This part joins a lamp's sun shade to the nose of an outdoor robot, so that the shade can be taken off when it is bent.

Take the lamp's axis and the flat nose face as datum. The nose has four M4 threads on a 68 mm square. The lamp's round rim, 56 in diameter, stands 2 mm proud of the nose and stays in place when the shade comes off. The shade is a mild steel tube, 70 outside and 67 inside, which must be joined to your part for good, square to the nose and centred on the lamp. It sticks out 61 mm and gets pushed by branches. Neighbouring fittings and the bend at the top of the nose leave a free flat area of 92 × 92 mm round each lamp. There are two lamps on each of 150 machines a year.

The part needs to carry the shade's tube and sit flat round the lamp, so it is a flat plate. I choose 2 mm DC01: it welds to the mild steel shade, and its thickness brings it level with the lamp's rim. The laser cuts it complete, with nothing to bend.

The central hole is 60 mm. That passes the 56 mm rim with 2 mm all round, so the shade comes off over the lamp. It also leaves a ledge 3.5 mm wide inside the tube, so the tube's end stands wholly on metal.

The outline is 82 mm square, which puts 7 mm of plate outside each screw centre and stays within the free area. The four holes are 4.5 mm for M4. The corners are rounded to 6 mm, so that they don't catch twigs or hands.

The model, in CadQuery:

```python
"""Hood flange."""

import cadquery as cq

SHEET = 2
HOOD_D = 70
HOOD_FLANGE, HOOD_SCREWS = 82, 68
CLEAR = {3: 3.4, 4: 4.5, 5: 5.5, 6: 6.6, 8: 9}


result = (
    cq.Workplane("XY")
    .rect(HOOD_FLANGE, HOOD_FLANGE)
    .extrude(SHEET)
    .edges("|Z")
    .fillet(6)
    .cut(cq.Workplane("XY").circle(HOOD_D / 2 - 5).extrude(SHEET))
    .cut(
        cq.Workplane("XY")
        .rarray(HOOD_SCREWS, HOOD_SCREWS, 2, 2)
        .circle(CLEAR[4] / 2)
        .extrude(SHEET)
    )
)
```
